Driven by a motor through a coupling, this spindle moves a bronze nut and must hold the load without power. Zero is the front face of its bearings, a matched pair with 6 mm bore, 9 mm inner rings and 11.5 to 12 mm of total width, which two M6 × 0.75 nuts, 3 mm thick each, must preload. Ahead of zero the 12.5 mm long nut works between 3.5 and 36 mm, and ahead of the nut the spindle's end runs inside a 10.5 mm bore. Behind zero a dial with a 5 mm bore sits from 19.5 to 29.5 mm, with a set screw at 25 mm, and a coupling hub with a 5 mm bore from 30.5 to 45.5 mm. The lift is 1.27 mm a turn; grease friction is 0.08 to 0.12. Thrust reaches 670 N either way and torque 0.38 N m. It runs in air, and 150 are needed a year.

Holding without power decides the thread: a 3/8-20 Acme has a lead angle of 2.6° and holds down to a friction of 0.045, well under the grease's 0.08.

The spindle is turned from 303 stainless in one piece, so thread and bearing seat share an axis. The thread is 33 mm long and ends in a 7.6 mm relief, just under its 7.9 mm root. With the collar, the front end stands 37.5 mm ahead of the bearings, past the nut's far position.

The 9 mm collar pushes on the inner ring only. Behind the 6 mm seat follow 7.5 mm of thread for the two nuts. A relief 1.5 mm wide ahead of that thread lets them clamp a pair that is only 11.5 mm wide.

The tail is 4.98 mm across and 25.5 mm long for dial and coupling, with a flat 6 mm long under the dial's set screw.

CAD program (build123d, mm):

```python
"""Lead screw, built along z toward the motor: z = 0 is its front end, and the bearings' front face is at z = 37.5."""

import math
from build123d import *

PLAY = 0.04  # off the shaft, in running fits and pilots
LEAD_IN = 0.5
SCREW_D, SCREW_LEAD, ACME_ANGLE = 9.525, 1.27, 29  # 3/8-20 Acme, right hand
SCREW_ROOT_D = 7.9
ACME_ROOT_W = 0.4
FLANGE_T = 15
FLANGE_RECESS = 3
SMALL_T = 14
NECK_FREE = 28
NECK_SOCKET = 5
NECK_HEAD_T = 3
NECK_SPIGOT_L = 10
NECK_L = NECK_SOCKET + NECK_FREE + NECK_HEAD_T + NECK_SPIGOT_L
BODY_L = 70
BEARING_BORE = 6
BEARING_W = 6
BEARING_RACE = 9
BEARING_SEAT = 13.5
SCREW_THREAD_L, SCREW_RELIEF_D, SCREW_RELIEF_W, SCREW_COLLAR_L = 33, 7.6, 2.5, 2
LOCKNUT = 6
LOCK_THREAD_L, LOCK_RELIEF_D, LOCK_RELIEF_W = 7.5, 4.9, 1.5
TAIL_D, TAIL_L, TAIL_FLAT, TAIL_FLAT_L = 5, 25.5, 2, 6
DIAL_RECESS = 5.5
DIAL_SCREW_AT = 11
PLATE_T = 6.5
PLATE_PILOT_H = 3
X_SMALL = FLANGE_T - FLANGE_RECESS
X_NECK = X_SMALL + SMALL_T - NECK_SOCKET
X_BODY = X_NECK + NECK_L - NECK_SPIGOT_L
X_PLATE = X_BODY + BODY_L
X_HOUSING = X_PLATE + PLATE_T
X_BEARING = X_HOUSING + PLATE_PILOT_H - BEARING_SEAT
BEARING_STACK = 2 * BEARING_W
X_SCREW = X_BEARING - SCREW_COLLAR_L - SCREW_RELIEF_W - SCREW_THREAD_L
X_TAIL = X_BEARING + BEARING_STACK + LOCK_THREAD_L
X_DIAL = X_TAIL - DIAL_RECESS
SCREW_L = X_TAIL + TAIL_L - X_SCREW
STANDING = (Align.CENTER, Align.CENTER, Align.MIN)


def contour(corners, bore=False):
    """A turned outline from its corners (diameter, z, and a chamfer if it has one), with the chamfers drawn out."""
    face = 1000 if bore else 0
    run = [(face, corners[0][1]), *corners, (face, corners[-1][1])]
    points = []
    for before, (d, z, *size), after in zip(run, run[1:], run[2:]):
        for other in (before, after) if size else ():
            share = size[0] / math.hypot((other[0] - d) / 2, other[1] - z)
            points.append((d + share * (other[0] - d), z + share * (other[1] - z)))
        if not size:
            points.append((d, z))
    return points


def half_section(outside, bore=None):
    """The sketch that a turned piece is revolved from."""
    inside = bore or [(0, outside[0][1]), (0, outside[-1][1])]
    with BuildSketch(Plane.XZ) as section:
        Polygon(*[(d / 2, z) for d, z in outside + inside[::-1]], align=None)
    return section.sketch


def radial(angle, radius, z):
    """A place on a round face, looking outward."""
    way = Vector(1, 0, 0).rotate(Axis.Z, angle)
    return Plane(way * radius + Vector(0, 0, z), (0, 0, 1), way)


SCREW_SHOULDER = X_BEARING - X_SCREW
SCREW_TAIL = X_TAIL - X_SCREW
SCREW_LOCK = SCREW_TAIL - LOCK_THREAD_L
SCREW_OUTSIDE = contour([(SCREW_D, 0, 1), (SCREW_D, SCREW_THREAD_L), (BEARING_RACE, SCREW_THREAD_L + SCREW_RELIEF_W), (BEARING_RACE, SCREW_SHOULDER),
                         (BEARING_BORE, SCREW_SHOULDER), (LOCKNUT, SCREW_TAIL, 0.2), (TAIL_D - PLAY / 2, SCREW_TAIL), (TAIL_D - PLAY / 2, SCREW_L, LEAD_IN)])


def groove(z, d, width):
    """The sketch of a groove, from z toward +z."""
    return half_section([(2 * d, z), (2 * d, z + width)], [(d, z), (d, z + width)])


def acme_turn(root_d, open_d):
    """One turn of an Acme thread's groove, from +x at z = 0."""
    mouth = ACME_ROOT_W + abs(open_d - root_d) * math.tan(math.radians(ACME_ANGLE / 2))
    with BuildPart(mode=Mode.PRIVATE) as turn:
        with BuildLine() as path:
            Helix(SCREW_LEAD, SCREW_LEAD, root_d / 2)
        with BuildSketch(Plane.XZ):
            Polygon((root_d / 2, -ACME_ROOT_W / 2), (open_d / 2, -mouth / 2), (open_d / 2, mouth / 2), (root_d / 2, ACME_ROOT_W / 2), align=None)
        sweep(path=path.line, is_frenet=True)
    return turn.part


turn = acme_turn(SCREW_ROOT_D, SCREW_D + 0.2)
with BuildPart() as screw:
    revolve(half_section(SCREW_OUTSIDE), Axis.Z)
    revolve(groove(SCREW_THREAD_L, SCREW_RELIEF_D, SCREW_RELIEF_W), Axis.Z, mode=Mode.SUBTRACT)
    revolve(groove(SCREW_LOCK - LOCK_RELIEF_W, LOCK_RELIEF_D, LOCK_RELIEF_W), Axis.Z, mode=Mode.SUBTRACT)
    for k in range(-1, round((SCREW_THREAD_L + SCREW_RELIEF_W / 2) / SCREW_LEAD)):
        add(turn.moved(Location((0, 0, k * SCREW_LEAD))), mode=Mode.SUBTRACT)
    with Locations(radial(180, TAIL_FLAT, X_DIAL + DIAL_SCREW_AT - X_SCREW)):  # for the dial's set screw
        Box(TAIL_FLAT_L, TAIL_D, TAIL_D, align=STANDING, mode=Mode.SUBTRACT)

result = screw.part
```
